The rear idler of a tracked vehicle turns on this fixed axle. Each run of track can pull 46 kN, so 92 kN act on it, centred 180 mm out from the face of the slide that carries it. The slide is 50 mm thick with a 111 mm hole, and its back slides on the hull, so nothing may stand out there.

Measured outward from the slide's face, a seal for an 80 mm shaft sits from 119 to 131 mm. Two taper roller bearings 33013 (65 × 100 × 27) follow, back faces outward: the inner one bears against the axle at 132, and a self-locking M60 × 2 nut, 11 mm thick, sets the outer one at 241. The hub's cap leaves room to 275. Mud and water reach everything inboard of the seal. Forty a year are needed.

The axle is a cantilever, so its diameters grow toward the slide. The bearings fix 65 mm at the inner shoulder, and that is the hardest place: 92 kN × 48 mm over π × 65³ / 32 gives 164 MPa. A stone in the track can add to that, so I turn it from 42CrMo4 and round the shoulder to 1.5 mm, the most that the bearing's corner allows.

Inboard of the 80 mm seal seat a cone widens to a 120 mm collar, which bears on the slide's face around the hole. The root is 110 mm across. At the face it sees 92 kN × 180 mm = 16.6 kN m, or 127 MPa.

The root is only 42 mm long in the 50 mm slide. The 8 mm left at the back take a weld that stays below the sliding face. Alone it is too weak: with a throat of 5.6 mm it would see 16.6 kN m over π × 55² × 5.6, or 312 MPa, and a weld on the slide's S355 may carry about 240 MPa. So a 12 mm fillet also runs all round the collar on the slide's face. Its throat of 8.4 mm at a radius of 60 mm brings this down to 175 MPa, even without the weld at the back. The slide is 150 mm high and leaves only 15 mm above and below the collar, so a larger fillet would melt its edges. The steel is preheated for both welds, which the model leaves off. At the outer end an M60 × 2 thread follows a short relief, and the axle stops 20 mm short of the cap.

The part in FreeCAD (millimetres):

```python
"""Idler spindle. z = 0 lies 194 mm outboard of the slide's face, and +z points outboard."""

import math
import FreeCAD as App
import Part
from FreeCAD import Vector

SIDE_W = 770
TRACK_W = 1000
IDLER_HUB = {"bearing": (65, 100, 27), "seal": (80, 110, 12), "nut": 60}
HUB_Z = (-75, 55)
IDLER_HUB_W = TRACK_W + 14
TAPER_Z, SEAT_FILLET = (-62, 47), 1.5
LOCK_NUTS = {45: (65, 10, 1.5), 60: (80, 11, 2), 65: (85, 12, 2)}
SLIDE_T = 50
IDLER_ROOT = 110


def polar(origin, radius, angle):
    return origin[0] + radius * math.cos(math.radians(angle)), origin[1] + radius * math.sin(math.radians(angle))


def heading(a, b):
    return math.degrees(math.atan2(b[1] - a[1], b[0] - a[0]))


def half(points):
    """Half the section of a turned piece, as radius and z; a third number chamfers that corner."""
    cut = []
    for before, point, after in zip(points[-1:] + points, points, points[1:] + points[:1]):
        cut += [polar(point, point[2], heading(point, near)) for near in (before, after)] if len(point) > 2 else [point]
    return Part.Face(Part.makePolygon([Vector(x, 0, z) for x, z in cut + cut[:1]]))


def round_seat(shaft, r, z):
    """Rounds the corner between a bearing's seat and its shoulder."""
    corner = [e for e in shaft.Edges
              if isinstance(e.Curve, Part.Circle)
              and abs(e.Curve.Radius - r) < 1e-4 and abs(e.Curve.Center.z - z) < 1e-4]
    return shaft.makeFillet(SEAT_FILLET, corner)


hub = IDLER_HUB
shoulder = SIDE_W + SLIDE_T - IDLER_HUB_W
root = SLIDE_T - 8  # leaves room for the weld at the back; a 12 mm fillet weld also runs round the collar
d = IDLER_ROOT

(back, front), r, nut = TAPER_Z, hub["bearing"][0] / 2, hub["nut"] / 2
relief = nut - LOCK_NUTS[hub["nut"]][2] + 0.25
cone = [(d / 2 + 5, HUB_Z[0] - 45), (hub["seal"][0] / 2, HUB_Z[0] - 12)]
section = half([(0, shoulder - root), (d / 2 - 0.05, shoulder - root, 1), (d / 2 - 0.05, shoulder), (d / 2 + 5, shoulder), *cone,
                (hub["seal"][0] / 2, back, 1), (r, back), (r, front - 3, 1), (relief, front - 3), (relief, front), (nut, front), (nut, front + 14, 1.5), (0, front + 14)])
spindle = section.revolve(Vector(0, 0, 0), Vector(0, 0, 1), 360)
spindle = round_seat(spindle, r, back)

result = spindle
Part.show(result)
```
